The forearm of a 50 kg robot joins its roll reducer to its wrist. Take the reducer's output face as zero: it has a 130 mm pilot recess and twelve M8 threads on a 152 circle. The same circle holds a 6 mm dowel, on the left as seen toward the wrist, and at the bottom a 7 mm grease way with an O-ring 10 x 1.5, which must lead out to an M10 x 1 plug. At 653 lies the wrist's joint face, with a 66 mm bore 35 deep and four M10 threads at 33 and 35 from the axis, leaning 8° outward toward the rear. A 6 mm dowel hole lies in that face, 39.5 above the axis. The wrist must come off from outside with a straight tool. The wrist centre is at 748, and the load hangs 400 beyond it. Bend and roll drives each peak at 670 N m. A 32 mm shaft runs through the middle; near the wrist its bearing, 47 x 9, sits at 673 and a 42 x 7 seal behind it, with grease on the wrist side. A hose rail goes on top, with two M5 screws at 343 and 519. Light weight matters, as two joints carry it. 800 a year, in coolant splash.

A tapered tube suits a moment that falls toward the wrist. It is A356, sand cast on one core, and turned at both ends.

The tube narrows from 136 to 80 mm outside with a 6.5 mm wall. Its thin end has a section modulus near 26 cm³, so a 670 N m peak gives about 26 MPa. A raised band near the root is cored out to keep the wall even.

The root is a 172 x 16 mm flange with a 130 pilot. The front is a flange 88 x 92 and 18 thick, with a 66 mm spigot that carries an O-ring. The spigot's bore holds bearing and seal, so both are in line with the wrist's seat.

The four M10 go in from behind the front flange. Their seats are milled square to the 8° lean, so a straight tool clears the tube. Two bosses on top take the hose rail at 55 mm from the axis.

The model, in build123d:

```python
"""Forearm. x runs toward the wrist and starts above the elbow's axis (axis 3), so the reducer's output face lies at x = 277; z is up."""

import functools
import math
from typing import NamedTuple
from build123d import *

FOREARM_LENGTH = 1025  # axis 3 to the wrist centre
FLOOR = Location()
STOCK = 3
RIDGE_STOCK = 4.5
DRAFT = 1.5
SLIP = 0.03  # clearance of a pilot or a keyed seat, off the shaft
LEAD = 0.6  # lead-in of bores and spigots
COLLAR_RECESS = (2, 1.8)
DRILL_POINT = 140
WAYS = {"+X": (1, 0, 0), "-X": (-1, 0, 0), "+Y": (0, 1, 0), "-Y": (0, -1, 0), "+Z": (0, 0, 1), "-Z": (0, 0, -1)}


class Thread(NamedTuple):
    pitch: float
    clear: float  # clearance hole
    head: float  # ISO 4762
    key: float
    sink: float  # counterbore


METRIC = {3: Thread(0.5, 3.4, 5.5, 2.5, 6.5), 4: Thread(0.7, 4.5, 7, 3, 8), 5: Thread(0.8, 5.5, 8.5, 4, 10), 6: Thread(1, 6.6, 10, 5, 11), 8: Thread(1.25, 9, 13, 6, 15),
          10: Thread(1.5, 11, 16, 8, 18), 12: Thread(1.75, 13.5, 18, 10, 20), 16: Thread(2, 17.5, 24, 14, 26), 20: Thread(2.5, 22, 30, 17, 38)}


class ORing(NamedTuple):
    """Its groove squeezes it by a fifth, and it fills three quarters of the groove."""
    bore: float
    cord: float

    @property
    def deep(self):
        return 0.8 * self.cord

    @property
    def wide(self):
        return 1.3 * self.cord


def polar(radius, angle, at=(0, 0)):
    return (at[0] + radius * math.cos(math.radians(angle)), at[1] + radius * math.sin(math.radians(angle)))


def ring(circle, count, start=0, at=(0, 0)):
    """Places evenly spaced on a bolt circle."""
    return [polar(circle / 2, start + 360 * k / count, at) for k in range(count)]


def grid(width, height, at=(0, 0)):
    """The four corners of a rectangle, anticlockwise."""
    return [(at[0] + u * width / 2, at[1] + v * height / 2) for u, v in ((1, -1), (1, 1), (-1, 1), (-1, -1))]


class Side(NamedTuple):
    """A face square to an axis: the way it looks and its level. Places on it are (x, y), (x, z) or (y, z)."""
    way: str
    level: float

    def down(self, depth):
        return Side(self.way, self.level - depth * sum(WAYS[self.way]))

    def back(self):
        return Side({"+": "-", "-": "+"}[self.way[0]] + self.way[1], self.level)

    def point(self, u=0, v=0):
        return Vector({"X": (self.level, u, v), "Y": (u, self.level, v), "Z": (u, v, self.level)}[self.way[1]])

    def at(self, u=0, v=0, angle=0):
        """Where a piece stands on the face, its x turned from u toward v."""
        return Plane(self.point(u, v), self.point(*polar(1, angle)) - self.point(), WAYS[self.way]).location

    def plane(self):
        return Plane(self.point(), self.point(1, 0) - self.point(), WAYS[{"X": "+X", "Y": "-Y", "Z": "+Z"}[self.way[1]]])


def top(level):
    return Side("+Z", level)


class Flat(NamedTuple):
    """An open face: the stock above it goes, inside a round (d) or a rectangle (width, height); fit: it gets a finishing pass."""
    name: str
    side: Side
    size: object
    at: tuple = (0, 0)
    stock: float = STOCK
    hole: float = 0  # open in the middle
    fit: bool = False


class Bore(NamedTuple):
    """A round seat or recess; cored: what is open already; island: a spigot that stays in it."""
    name: str
    side: Side
    d: float
    depth: float
    at: tuple = (0, 0)
    cored: float = 0
    fit: bool = False
    island: float = 0


class Pocket(NamedTuple):
    """A window or recess round the given circles (u, v, radius); rim: only so much of it is metal; frame: of a slanted one; fit: its floor gets a finishing pass."""
    name: str
    side: Side
    circles: list
    depth: float
    rim: float = 0
    frame: Location = FLOOR
    fit: bool = False


class Groove(NamedTuple):
    """An undercut in a bore, from the side's level down."""
    name: str
    side: Side
    d: float
    width: float
    bore: float
    at: tuple = (0, 0)


class Track(NamedTuple):
    """A round-ended slot about the origin: the radius of its middle, and the angles of its ends' centres."""
    name: str
    side: Side
    radius: float
    width: float
    start: float
    end: float
    depth: float


class Lead(NamedTuple):
    """The lead-in of a bore that is cut from the other side."""
    name: str
    side: Side
    d: float
    at: tuple = (0, 0)


class Spots(NamedTuple):
    """Seats for screw heads, cut by a flat drill."""
    name: str
    side: Side
    at: list
    d: float
    depth: float


class Holes(NamedTuple):
    """Drilled holes; tapped if they have a pitch; sink: (d, depth) of a counterbore, cone: d of a countersink; on: how deep the drill runs on; frame: of a slanted hole."""
    name: str
    side: Side
    at: list
    d: float
    depth: float
    pitch: float = 0
    reamed: bool = False
    through: bool = False
    sink: tuple = None
    cone: float = 0
    on: float = 0
    frame: Location = FLOOR
    point: float = DRILL_POINT

    @property
    def drill(self):
        return round(20 * (self.d - self.pitch - 0.2 * self.reamed)) / 20

    @property
    def drilled(self):
        """Depth of the drill's full diameter."""
        return self.on or self.depth + (0 if self.through else 2 * self.pitch + self.reamed)


def tapped(name, side, at, m, depth, through=False, pitch=0, sink=None):
    return Holes(name, side, at, m, depth, pitch or METRIC[m].pitch, through=through, sink=sink)


def clearance(name, side, at, m, depth, sunk=0, wide=0):
    return Holes(name, side, at, METRIC[m].clear, depth, through=True, sink=(wide or METRIC[m].sink, sunk) if sunk else None)


def reamed(name, side, at, d, depth, through=False, to_floor=False):
    return Holes(name, side, at, d, depth, reamed=True, through=through, on=depth * to_floor)


def pin_seat(name, side, at, d, depth, to_floor=False):
    """For a diamond pin with a collar, which lies in a recess under the other piece."""
    return reamed(name, side, at, d, depth, to_floor=to_floor)._replace(sink=(d + COLLAR_RECESS[0], COLLAR_RECESS[1]))


def zero_mark(side, *at, frame=FLOOR):
    """An axis is at its zero when the dimples on the two sides of its joint are in line"""
    return Holes("zero mark", side, list(at), 3, 2, frame=frame, point=118)


def outline(points):
    """A sketch through (u, v) or (u, v, corner radius)."""
    with BuildSketch() as shape:
        Polygon(*[p[:2] for p in points], align=None)
        for p in points:
            if len(p) > 2 and p[2]:
                fillet(shape.vertices().sort_by_distance((*p[:2], 0))[0], p[2])
    face = shape.sketch.face()
    return face if face.normal_at().Z > 0 else -face


def tangents(circles):
    """For circles in anticlockwise order: the angle at which the outer tangent leaves each for the next."""
    return [math.degrees(math.atan2(b[1] - a[1], b[0] - a[0]) - math.acos((a[2] - b[2]) / math.dist(a[:2], b[:2]))) for a, b in zip(circles, circles[1:] + circles[:1])]


def hull(circles, inset=0):
    """A sketch stretched round circles (u, v, radius), given anticlockwise."""
    angles = tangents(circles)
    with BuildSketch() as shape:
        with BuildLine():
            for c, following, start, end in zip(circles, circles[1:] + circles[:1], angles[-1:] + angles[:-1], angles):
                CenterArc(c[:2], c[2] - inset, start, (end - start) % 360)
                Line(polar(c[2] - inset, end, c), polar(following[2] - inset, end, following))
        make_face()
    return shape.sketch.face()


def curved_slot(track):
    with BuildSketch() as shape:
        with BuildLine() as middle:
            CenterArc((0, 0), track.radius, track.start, track.end - track.start)
        SlotArc(middle.edge(), track.width)
    return shape.sketch.face()


def slab(shape, side, height, draft=0, edge=0):
    """A sketch drawn up from a side, with draft, its far edge rounded."""
    with BuildPart() as solid:
        extrude(side.plane() * shape, height, dir=WAYS[side.way], taper=draft)
        if edge:
            fillet(solid.faces().sort_by(Axis((0, 0, 0), WAYS[side.way]))[-1].edges(), edge)
    return solid.part


def turned(profile, axis="Z", at=(0, 0)):
    """A profile of (radius, level) or (radius, level, corner radius) revolved about an axis through a place."""
    place = Plane(Side("+" + axis, 0).at(*at))
    with BuildPart() as solid:
        revolve(Plane(place.origin, place.x_dir, -place.y_dir) * outline(profile), Axis(place.origin, place.z_dir))
    return solid.part


def cutter(cut):
    """The room that one hole, bore or groove takes, below z = 0."""
    r = cut.d / 2
    if isinstance(cut, Groove):
        return turned([(0, 0), (r, 0), (r, -cut.width), (0, -cut.width)])
    if isinstance(cut, Lead):
        return turned([(0, 0), (r + LEAD, 0), (r - 1, -LEAD - 1), (0, -LEAD - 1)])
    if isinstance(cut, Spots):
        return turned([(0, 0), (r, 0), (r, -cut.depth), (0, -cut.depth)])
    if isinstance(cut, Bore):
        if cut.island:
            s = cut.island / 2
            return turned([(s - LEAD, 0), (r, 0), (r, -cut.depth), (s, -cut.depth), (s, -LEAD)])
        return turned([(0, 0), *([(r + LEAD, 0), (r, -LEAD)] if cut.fit else [(r, 0)]), (r, -cut.depth), (0, -cut.depth)])
    mouth = [(cut.sink[0] / 2, 0), (cut.sink[0] / 2, -cut.sink[1]), (r, -cut.sink[1])] if cut.sink else [(cut.cone / 2, 0), (r, r - cut.cone / 2)] if cut.cone else [(r, 0)]
    core = cut.drill / 2
    tip = cut.drilled + core / math.tan(math.radians(cut.point / 2))
    end = [(0, -cut.depth)] if cut.through else [(core, -cut.depth), (core, -cut.drilled), (0, -tip)] if cut.drilled > cut.depth and core < r else [(0, -tip)]
    return turned([(0, 0), *mouth, (r, -cut.depth), *end])


def machine(cuts):
    """Takes faces, seats, pockets and holes out of the piece that is being built."""
    for cut in cuts:
        if isinstance(cut, Flat):
            with BuildSketch(cut.side.plane()) as area:
                with Locations(cut.at):
                    Rectangle(*cut.size) if isinstance(cut.size, tuple) else Circle(cut.size / 2)
            extrude(area.sketch, cut.stock + 1, dir=WAYS[cut.side.way], mode=Mode.SUBTRACT)
        elif isinstance(cut, Pocket):
            add(cut.frame * slab(hull(cut.circles), cut.side.back(), cut.depth), mode=Mode.SUBTRACT)
        elif isinstance(cut, Track):
            add(slab(curved_slot(cut), cut.side.back(), cut.depth), mode=Mode.SUBTRACT)
        else:
            room, frame = cutter(cut), cut.frame if isinstance(cut, Holes) else FLOOR
            with Locations(*[frame * cut.side.at(*p) for p in (cut.at if isinstance(cut, (Holes, Spots)) else [cut.at])]):
                add(room, mode=Mode.SUBTRACT)


class Reducer(NamedTuple):
    """Cycloidal reducer with its own main bearings and output seal. Its flange seats on z = 0, the body reaches back behind it, the output looks toward +z."""
    title: str
    ratio: float
    flange: float
    thick: float
    circle: float
    count: int
    screw: int
    body: float
    back: float
    front: float
    output: float
    face: float
    out_circle: float
    out_count: int
    out_screw: int
    seal: ORing  # on the pilot of its case
    face_seal: ORing  # in the face of its output
    kg: float

    def case_holes(self, at=(0, 0)):
        return ring(self.circle, self.count, 180 / self.count, at)

    def out_holes(self, at=(0, 0)):
        return ring(self.out_circle, self.out_count, 180 / self.out_count, at)

    def dowel(self, at=(0, 0)):
        return [polar(self.out_circle / 2, 0, at)]


ROLL_RV = Reducer("cycloidal reducer, hollow unit 40, 57 to 1, 400 N m", 57, 206, 14, 190, 12, 6, 176, 40, 27, 168, 30, 152, 12, 8, ORing(172, 2), None, 11)
ROLL_RV_RECESS = 130
ROLL_RV_OUTLET = polar(ROLL_RV.out_circle / 2, 270)
ROLL_SEAT = 247
NECK_END = -95  # from the wrist centre
FOREARM_ROOT, FOREARM_END = ROLL_SEAT + ROLL_RV.face, FOREARM_LENGTH + NECK_END
FOREARM_FLANGE, FOREARM_FLANGE_THICK, FOREARM_WALL, FOREARM_LIP, FOREARM_BORE, FOREARM_PILOT = 172, 16, 6.5, 24, 38, 3.5
FOREARM_ROWS = [(300, 68), (355, 68), (410, 66.5), (510, 57.5), (590, 51.5), (720, 46.5), (800, 43.3), (865, 40.7), (FOREARM_END - 10, 40)]  # x, radius
FOREARM_BAND = (70, 355, 415)  # radius, from, to; it is cored out, so that the wall stays even
NECK_FLANGE = (88, 92, 10)
NECK_FLANGE_THICK = 18
NECK_DOWEL = [polar(39.5, 90)]
NECK_SCREWS, NECK_LEAN, NECK_GRIP = grid(66, 70), 8, 16.5
NECK_SEAT = Pocket("seat of a wrist screw", Side("+Y", 14), [(-NECK_GRIP - 8.5, across, 8.5) for across in (-32, 32)], 23)  # a step across a corner of the flange
NECK_SPIGOT, NECK_RING, NECK_RING_X = 66, ORing(62, 2), FOREARM_END + 12
NECK_BEARING, NECK_BEARING_X, SPIGOT_TIP = (30, 47, 9), FOREARM_END + 20, FOREARM_END + 32.5  # 6906
NECK_SEAL, NECK_SEAL_X = (32, 42, 7), NECK_BEARING_X - 10  # on a shoulder behind the bearing, its lip toward the wrist's grease
CIRCLIPS = {12: (1, 11.4, 1.1, 0, 2.4), 24: (1.2, 24.8, 1.3, 0, 2.2), 28: (1.5, 26.6, 1.6, 4.7, 3.2), 42: (1.75, 44.5, 1.85, 5.9, 4.1), 47: (1.5, 48.2, 1.7, 0, 2.9), 72: (1.5, 73.2, 1.7, 0, 3.5)}


def neck_screws(joint):
    """A frame for each screw, where it crosses the joint at that x; its tip points along +x."""
    return [Rot(math.degrees(math.atan2(z, y)), 0, 0) * Location((joint, math.hypot(y, z), 0), (0, 0, -NECK_LEAN)) for y, z in NECK_SCREWS]


def clip_seat(way, level, bore, at=(0, 0)):
    """The groove for a bore's circlip that bears at the level."""
    _, floor, slot, *_ = CIRCLIPS[bore]
    return Groove("circlip groove", Side(way, level + slot), floor, slot, bore, at)


NECK_GROOVE = clip_seat("+X", NECK_BEARING_X + NECK_BEARING[2], NECK_BEARING[1])
RAIL_Z = 55
RAIL_SCREWS = [(620, 0), (796, 0)]
NECK_SEATS = [NECK_SEAT._replace(frame=frame) for frame in neck_screws(FOREARM_END)]
FOREARM_JIG = [
    clearance("reducer screws", Side("-X", FOREARM_ROOT), ROLL_RV.out_holes(), ROLL_RV.out_screw, FOREARM_FLANGE_THICK),
    reamed("reducer dowel", Side("-X", FOREARM_ROOT), ROLL_RV.dowel(), 6, FOREARM_FLANGE_THICK, through=True),
    *[clearance("wrist screw", Side("+X", 1), [(0, 0)], 10, NECK_GRIP + 2)._replace(frame=frame) for frame in neck_screws(FOREARM_END)],
    Holes("roll grease outlet", Side("+X", FOREARM_ROOT + FOREARM_FLANGE_THICK), [ROLL_RV_OUTLET], 10, 10, 1, on=FOREARM_FLANGE_THICK + 1),
    pin_seat("wrist dowel", Side("+X", FOREARM_END), NECK_DOWEL, 6, 9, to_floor=True),
    zero_mark(top(FOREARM_FLANGE / 2), (FOREARM_ROOT + 5, 0)),
    tapped("rail screws", top(RAIL_Z), RAIL_SCREWS, 5, 19, through=True),
]


def ridge(*ends):
    """Draws ends of the piece that is being built back from the parting z = 0."""
    for end in ends:
        for way in (1, -1):
            split(bisect_by=Plane(end.point(), z_dir=Vector(WAYS[end.way]) + Vector(0, 0, way * math.tan(math.radians(DRAFT)))), keep=Keep.BOTTOM)


def collar(radius, start, end):
    """A round along x with draft on both ends."""
    with BuildPart() as part:
        add(turned([(0, start - 1), (radius, start - 1), (radius, end + 1), (0, end + 1)], "X"))
        ridge(Side("-X", start), Side("+X", end))
    return part.part


def disc(radius, at=(0, 0)):
    return Pos(*at) * Face(Wire.make_circle(radius))


def neck_flange(start, end):
    """Where forearm and wrist meet, drafted from the parting z = 0."""
    half, high, corner = NECK_FLANGE[0] / 2, NECK_FLANGE[1] / 2, NECK_FLANGE[2]
    back = half - high * math.tan(math.radians(DRAFT))
    with BuildPart() as flange:
        add(slab(outline([(half, 0), (back, high, corner), (-back, high, corner), (-half, 0), (-back, -high, corner), (back, -high, corner)]), Side("+X", start - 1), end - start + 2))
        ridge(Side("-X", start), Side("+X", end))
    return flange.part


@functools.cache
def forearm_outside():
    front = FOREARM_ROOT + FOREARM_FLANGE_THICK
    with BuildPart() as forearm:
        with BuildSketch():
            with BuildLine():
                Spline(*FOREARM_ROWS)
                Polyline(FOREARM_ROWS[-1], (FOREARM_ROWS[-1][0], 0), (front - 2, 0), (front - 2, FOREARM_ROWS[0][1] + 4), (front + 5, FOREARM_ROWS[0][1] + 4), FOREARM_ROWS[0])
            make_face()
        revolve(axis=Axis.X)
        add(collar(*FOREARM_BAND))
        add(neck_flange(FOREARM_END - NECK_FLANGE_THICK - RIDGE_STOCK, FOREARM_END + RIDGE_STOCK))
        for d, start, end in ((ROLL_RV_RECESS, FOREARM_ROOT - FOREARM_PILOT, FOREARM_ROOT), (FOREARM_FLANGE, FOREARM_ROOT, front), (NECK_SPIGOT, FOREARM_END, SPIGOT_TIP)):
            add(collar(d / 2 + STOCK, start - RIDGE_STOCK, end + RIDGE_STOCK))
        for at in RAIL_SCREWS:
            add(slab(disc(13, at), top(30), RAIL_Z - 30, 3, 1.5))
    return forearm.part


@functools.cache
def forearm_core():
    wide, narrow, lip = ROLL_RV_RECESS / 2 - 8, FOREARM_BORE / 2 - STOCK, FOREARM_END - FOREARM_LIP
    band, start, end = FOREARM_BAND
    rows = sorted([*FOREARM_ROWS[:-1], (start + FOREARM_WALL, band), (end - FOREARM_WALL - 2, band)])
    return turned([(0, FOREARM_ROOT - 60), (wide, FOREARM_ROOT - 57), (wide, FOREARM_ROOT + 10), *[(radius - FOREARM_WALL, x) for x, radius in rows],
                   (FOREARM_ROWS[-1][1] - FOREARM_WALL, lip - 16), (narrow, lip), (narrow, SPIGOT_TIP + 50), (0, SPIGOT_TIP + 51)], "X")


FOREARM_ROOT_TURNED = [(0, FOREARM_ROOT - FOREARM_PILOT), (ROLL_RV_RECESS / 2 - LEAD, FOREARM_ROOT - FOREARM_PILOT), (ROLL_RV_RECESS / 2 - SLIP / 2, FOREARM_ROOT - FOREARM_PILOT + LEAD), (ROLL_RV_RECESS / 2 - SLIP / 2, FOREARM_ROOT),
                       (FOREARM_FLANGE / 2 - 1, FOREARM_ROOT), (FOREARM_FLANGE / 2, FOREARM_ROOT + 1), (FOREARM_FLANGE / 2, FOREARM_ROOT + FOREARM_FLANGE_THICK)]
FOREARM_NECK_R = FOREARM_ROWS[0][1] + 0.7
NECK_REACH, NECK_BACK_R = 62, FOREARM_ROWS[-1][1] + 0.7  # the flange's back face is turned between these radii
FOREARM_END_TURNED = [(NECK_SPIGOT / 2 - LEAD, SPIGOT_TIP), ((NECK_SPIGOT - SLIP) / 2, SPIGOT_TIP - LEAD), ((NECK_SPIGOT - SLIP) / 2, FOREARM_END), (NECK_REACH, FOREARM_END)]
FOREARM_END_BORED = [(NECK_BEARING[1] / 2 + LEAD, SPIGOT_TIP), (NECK_BEARING[1] / 2, SPIGOT_TIP - LEAD), (NECK_BEARING[1] / 2, NECK_BEARING_X), (NECK_SEAL[1] / 2 + LEAD, NECK_BEARING_X),
                     (NECK_SEAL[1] / 2, NECK_BEARING_X - 2 * LEAD), (NECK_SEAL[1] / 2, NECK_SEAL_X), (FOREARM_BORE / 2, NECK_SEAL_X), (FOREARM_BORE / 2, FOREARM_END - FOREARM_LIP - 6)]
FOREARM_GROOVES = [(NECK_SPIGOT - 2 * NECK_RING.deep, NECK_SPIGOT, NECK_RING_X - NECK_RING.wide / 2, NECK_RING_X + NECK_RING.wide / 2),  # floor, outside, from, to
                   (2 * NECK_BACK_R, 2 * NECK_REACH, FOREARM_END - NECK_FLANGE_THICK - 6, FOREARM_END - NECK_FLANGE_THICK)]

front = FOREARM_ROOT + FOREARM_FLANGE_THICK
with BuildPart() as forearm:
    add(forearm_outside())
    add(forearm_core(), mode=Mode.SUBTRACT)
    add(turned([*FOREARM_ROOT_TURNED, (FOREARM_NECK_R, front), (FOREARM_NECK_R, front + 8), (100, front + 8), (100, FOREARM_ROOT - 20), (0, FOREARM_ROOT - 20)], "X"), mode=Mode.SUBTRACT)
    add(turned([*FOREARM_END_BORED[::-1], *FOREARM_END_TURNED, (NECK_REACH, SPIGOT_TIP + 10), (0, SPIGOT_TIP + 10), (0, FOREARM_END_BORED[-1][1])], "X"), mode=Mode.SUBTRACT)
    for floor, outside, start, end in FOREARM_GROOVES:
        add(turned([(floor / 2, start), (outside / 2, start), (outside / 2, end), (floor / 2, end)], "X"), mode=Mode.SUBTRACT)
    machine([NECK_GROOVE, *NECK_SEATS, *FOREARM_JIG])

result = forearm.part
```
